Half-round aluminium manifolds feed refrigerant to the side of a heat exchanger core. Each is open at both ends, and this part shuts one end.

The manifold has an outside radius of 20 mm, an inside radius of 16 mm, and lies with its open side on the core's flat face. The closure has to meet both the manifold's end and that face, and be welded to them gas-tight by hand.

Requirements:
- 25 bar design pressure
- at most 9 mm beyond the manifold's end, where foam insulation begins
- R134a inside, near 1 °C; no corrosion load outside
- 4800 a year

A flat plate is enough here, because the area under pressure is small: half a disc of 16 mm radius, 402 mm², which takes 2.5 × 402 = 1.0 kN.

The plate is a half disc of 20 mm radius, the manifold's own outline. It covers the end and does not sit inside it, so the seam is outside where the torch reaches, and the straight edge lies on the core in line with the manifold's edges.

For the thickness I take the worse case of a whole disc, simply supported: 1.24 × 2.5 × 16² / 6² = 22 MPa at 6 mm. Welded 5052 yields near 90. At 3 mm the figure would be 88 MPa, with nothing in hand.

It is laser cut from sheet and tumbled to take off the burr. 5052 welds well to the manifold and needs no machining.

The model, in build123d:

```python
"""Evaporator cap."""

from build123d import *

WELD_PLAY = 0.2
SMALL_TANK_R = 20
TANK_CAP = 6
X = Vector(1, 0, 0)
ON_FLOOR = (Align.CENTER, Align.CENTER, Align.MIN)
CUT = Mode.SUBTRACT


def drill(d, starts, way, depth):
    """Round holes from each start along way."""
    with Locations(*[Plane(start, z_dir=way) for start in starts]):
        Cylinder(d / 2, depth, align=ON_FLOOR, mode=CUT)


r = SMALL_TANK_R
length = TANK_CAP
wall = 0
hole = 0

with BuildPart() as part:
    with BuildSketch():
        Circle(r)
        if wall:
            Circle(r - wall, mode=CUT)
        Rectangle(r, 2 * r, align=(Align.MAX, Align.CENTER), mode=CUT)
    extrude(amount=length)
    if hole:
        drill(hole + WELD_PLAY, [(0, 0, length / 2)], X, r)

result = part.part
```
